- Carries a transfer switch inside a wall cabinet and holds its rear face 121.6 mm in front of the back panel, so that its controls reach through the door.
- Datum: the middle of the switch's controls, x to the right, y up. M6 screws from the front at x -138 and 22, y ±70 and ±128; also at (130, 70), (159, 70) and (150, -151).
- The back panel has M8 studs at x ±140, y 168 and -188, each with a 9 mm collar at its root. The switch must shift 1.5 every way to be centred in the door's slot.
- It goes in through a front opening of 361 x 561. An earth bar begins at y -222.
- Load: at most 20 kg complete less 8.3 for the box, so 115 N, and 4.2 N m from a hand key.
- It must conduct to earth.
- 3,000 a year.

The switch hangs far in front of the back panel, so the support must not sag or rack. I fold a hat from one sheet of 1.5 mm galvanised steel: a deck 340 x 320 mm, two legs, and feet 32 wide on the studs. It is laser cut, as 3,000 a year would not pay for a press tool. The zinc needs no paint and stays conductive for the earth bond.

Legs alone would lean under the weight. End walls folded from the deck therefore stand between them with 0.2 of play at each side, and stop the lean. Four windows of 250 x 64 save 4 x 250 x 64 x 1.5 mm³ of steel, or 0.75 kg.

The stud holes are 12: over the 9 mm collars that gives the 1.5 of shift. Eleven 8.7 holes take clinched M6 nuts, so the switch is screwed on from the front alone. The screws lie between y -151 and 128, so the deck's middle is 10 below the datum.

CAD program (CadQuery, mm):

```python
"""Mounting plate. A hat section that lifts the switch to the door. Its end walls stand between the legs, so that weight and cables cannot rack it. The origin lies in the middle of the deck's front face, 10 below the brief's datum; Z points to the door"""

import cadquery as cq

BOTH = (1, -1)
DEPTH = 200
SHEET = 1.2
SEAM_GAP = 0.2
BACK_INSIDE = DEPTH - 2 * SHEET
PLATE_Y, PLATE_W, PLATE_H, PLATE_T, PLATE_FOOT = 76, 340, 320, 1.5, 32  # raised mounting plate
PLATE_DROP = 10  # the deck's middle lies this far below the datum
PLATE_STUDS = [(sx * 140, sz * (PLATE_H / 2 + 18)) for sz in BOTH for sx in (-1, 1)]
PLATE_HOLE, CLINCH_HOLE = 12, 8.7  # the plate shifts 1.5 every way on its studs
PLATE_RISE, PLATE_FOLD = BACK_INSIDE - PLATE_Y, 2 * PLATE_T
PLATE_END_W, PLATE_END_H = PLATE_H - 2 * (PLATE_T + SEAM_GAP), PLATE_RISE - 2 * PLATE_FOLD  # its end walls
PLATE_WINDOW, PLATE_WINDOW_R = (250, 64), 12
LEFT = -166
SPLIT = 50
SPINDLE_X = 117.5
HALF = 62  # half the height of the switch's base
BAY_END, EAR_OUT = 143, 8  # how far the base reaches down at its right, and its screws beyond its edge
EARS = [*[(x, s * (HALF + EAR_OUT)) for s in BOTH for x in (-138, 22)], (130, HALF + EAR_OUT), (150, -BAY_END - EAR_OUT)]  # six M6
PITCH = 26
BODY_W = (SPLIT - LEFT) / 2
POWER_X = (LEFT + SPLIT) / 2
SHROUD_TO = 120
OUTER_BOSS_X = BODY_W / 2 + PITCH
TRAY_SCREWS = [(s * OUTER_BOSS_X, SHROUD_TO + 8) for s in BOTH]
PILLARS = [(x, s * 54) for x in (-15.5, 41.5) for s in (-1, 1)]
EARTH_PILLAR = (SPINDLE_X + PILLARS[-1][0], PILLARS[-1][1])
EARTH_EAR = (EARTH_PILLAR[0], HALF + EAR_OUT)
CLINCH_NUTS = [*EARS, EARTH_EAR, *[(POWER_X + x, s * y) for s in BOTH for x, y in TRAY_SCREWS]]

end = (PLATE_W - PLATE_T) / 2
deck_x, deck_y = PLATE_W / 2 - PLATE_FOLD, PLATE_H / 2 - PLATE_FOLD

# half of the hat section, from the middle of the deck to the foot and back
hat = (
    cq.Workplane("YZ")
    .moveTo(0, 0)
    .hLineTo(deck_y)
    .tangentArcPoint((PLATE_FOLD, -PLATE_FOLD))
    .vLineTo(PLATE_FOLD - PLATE_RISE)
    .tangentArcPoint((PLATE_T, -PLATE_T))
    .hLineTo(PLATE_H / 2 + PLATE_FOOT)
    .vLine(-PLATE_T)
    .hLineTo(PLATE_H / 2 - PLATE_T + PLATE_FOLD)
    .tangentArcPoint((-PLATE_FOLD, PLATE_FOLD))
    .vLineTo(-PLATE_FOLD)
    .tangentArcPoint((-PLATE_T, PLATE_T))
    .hLineTo(0)
    .close()
    .extrude(PLATE_W / 2, both=True)
    .mirror("XZ", union=True)
)

# reliefs at the corners
reliefs = cq.Workplane("XY").rarray(PLATE_W, 1, 2, 1).rect(2 * PLATE_FOLD, 2 * PLATE_H).extrude(-PLATE_FOLD)

end_walls = (
    cq.Workplane("XY")
    .pushPoints([(s * end, 0, -PLATE_RISE / 2) for s in BOTH])
    .box(PLATE_T, PLATE_END_W, PLATE_END_H)
)

# the deck, folded down into the end walls
deck = (
    cq.Workplane("XZ")
    .moveTo(0, 0)
    .hLineTo(deck_x)
    .tangentArcPoint((PLATE_FOLD, -PLATE_FOLD))
    .vLineTo(-2 * PLATE_FOLD)
    .hLine(-PLATE_T)
    .vLineTo(-PLATE_FOLD)
    .tangentArcPoint((-PLATE_T, PLATE_T))
    .hLineTo(0)
    .close()
    .extrude(deck_y, both=True)
    .mirror("YZ", union=True)
)

plate = hat.cut(reliefs).union(end_walls).union(deck)

# windows through the legs and the end walls
window = cq.Sketch().rect(*PLATE_WINDOW).vertices().fillet(PLATE_WINDOW_R)
for plane in ("XZ", "YZ"):
    plate = plate.cut(
        cq.Workplane(plane, origin=(0, 0, -PLATE_RISE / 2)).placeSketch(window).extrude(PLATE_H, both=True)
    )

# clinch nuts M6
plate = plate.cut(
    cq.Workplane("XY")
    .pushPoints([(x, y + PLATE_DROP) for x, y in CLINCH_NUTS])
    .circle(CLINCH_HOLE / 2)
    .extrude(-PLATE_T)
)

# stud holes, wide enough to centre the switch's controls in the door's slot
plate = plate.cut(
    cq.Workplane("XY", origin=(0, 0, -PLATE_RISE))
    .pushPoints(PLATE_STUDS)
    .circle(PLATE_HOLE / 2)
    .extrude(PLATE_T)
)

result = plate
```
